A wire bottle cage on a sloping mast consists of a back plate, a hoop and this piece, which keeps a 74 mm sports bottle of up to 1 kg from sliding down and braces the hoop. Measured from the plate's front face and lower edge, the plate is 30 mm wide and 76 mm tall, the hoop of 5 mm wire is centred 66 mm up and its outer side is 85 mm from the plate; two screw heads, 7.6 mm across, sit on the plate at 16 and 50 mm up, 9 mm to either side of the middle. Hands reach in here, sweat and spilt water are normal, and the quantity is 2,000 a year.

One bent wire can do both jobs. It runs down the middle of the plate, out under the bottle, up the front and past the outside of the hoop, where it is welded. I use 5 mm S235 wire like the hoop's. If the rear leg carried a 1 kg bottle alone, it would see 10 N x 40 mm / 12.3 mm³ = 33 MPa.

The rear leg lies on the plate for 22 mm above its bend, as weld length. On the centreline it passes the nearest screw head with 2.7 mm to spare. The front leg stands 87.5 mm from the plate, so it just touches the hoop's outer side.

Above the hoop the last 16 mm lean outward by 35 degrees, which guides the bottle in and turns the wire's end away from it. All bends have the same 8 mm radius, so one bending tool serves. Tumbling blunts the sawn ends before powder coating.

The part in CadQuery (millimetres):

```python
"""Cage cradle.

X points out from the mast and Z up along it. The origin is in the middle of the mast:
the plate's front face is at x = 63 and its lower edge at z = -100.
"""

import math

import cadquery as cq

MAST_BOX = (120, 40, 3)
CAGE_BORE = 75
CAGE_WIRE = 5
CAGE_LIP = 35
CAGE_Z = (-100, -34)
CAGE_PLATE = (-100, -24, 30, 3)

CAGE_T = MAST_BOX[0] / 2 + CAGE_PLATE[3] + CAGE_WIRE / 2
CAGE_D = CAGE_BORE + CAGE_WIRE
CAGE_OUT = CAGE_T + CAGE_D + CAGE_WIRE
LIP = cq.Vector(CAGE_OUT, 0, CAGE_Z[1] + CAGE_WIRE)
LIP_ANGLE = math.radians(90 - CAGE_LIP)
CRADLE_PATH = [
    cq.Vector(CAGE_T, 0, CAGE_Z[0] + 30),
    cq.Vector(CAGE_T, 0, CAGE_Z[0]),
    cq.Vector(CAGE_OUT, 0, CAGE_Z[0]),
    LIP,
    LIP + cq.Vector(math.cos(LIP_ANGLE), 0, math.sin(LIP_ANGLE)) * 16,
]

line = cq.Wire.makePolygon(CRADLE_PATH).fillet(8)
d = CAGE_WIRE

result = (
    cq.Workplane("XY", origin=CRADLE_PATH[0].toTuple())
    .circle(d / 2)
    .sweep(line)
)
```
